- A large nut on a demolition crusher's jaw pivot must not turn under shocks. This part holds it to the frame.
- Datum: the pivot's axis, on the frame's flat face, where the nut also sits.
- Nut: hexagon, 170 mm across flats, M100 × 3 thread, with straight flats for the first 26 mm.
- Frame: one M12 thread, 20 mm deep, at radius 112 mm.
- Room: the machined face reaches to radius 140 mm.
- The nut may stop at any angle when tight, and must not be slackened more than about 0.15 mm to lock it.
- Yearly need: 300.

One fixed screw has to suit a nut that stops anywhere. A ring with a hexagonal hole fits over the nut in six ways, 60° apart. Four screw holes, 15° apart, divide each of those steps by four. The nut can therefore be locked every 15°, which is 3 × 15 / 360 = 0.125 mm of thread travel.

I laser-cut it from 6 mm S355 plate, since it is flat and all its accuracy lies in the outline. The hexagon is 171 mm across flats, so the ring drops over the nut with 1 mm play.

The holes are 13 mm for the M12 screw. An outside diameter of 256 mm leaves 9.5 mm beyond them and stays on the machined face. Between the holes there is 16 mm of plate. Tumbling takes off the burrs, and paint keeps off the rust.

The model, in build123d:

```python
"""Lock ring. Fits over the nut in six ways, and with its four holes locks it in steps of 15 degrees."""

import math
from build123d import *

def sin(angle):
    return math.sin(math.radians(angle))


def cos(angle):
    return math.cos(math.radians(angle))


def polar(radius, angle):
    return radius * cos(angle), radius * sin(angle)


NUT_FLATS = 170
LOCK_RING_D, LOCK_RING_THICK, LOCK_R, LOCK_ANGLES = 256, 6, 112, (67.5, 82.5, 97.5, 112.5)


def outline(corners):
    """The face inside corners (x, y, radius)."""
    if sum(a[0] * b[1] - a[1] * b[0] for a, b in zip(corners, corners[1:] + corners[:1])) < 0:
        corners = corners[::-1]
    with BuildSketch() as sketch:
        with BuildLine():
            FilletPolyline(*[c[:2] for c in corners], radius=[c[2] for c in corners], close=True)
        make_face()
    return sketch.face()


def hexagon(flats):
    return [(*polar(flats / 2 / cos(30), angle), 0) for angle in range(0, 360, 60)]


with BuildPart() as plate:
    with BuildSketch():
        Circle(LOCK_RING_D / 2)
        add(outline(hexagon(NUT_FLATS + 1)), mode=Mode.SUBTRACT)
        with Locations([polar(LOCK_R, angle) for angle in LOCK_ANGLES]):
            Circle(13 / 2, mode=Mode.SUBTRACT)
    extrude(amount=LOCK_RING_THICK)

result = plate.part
```
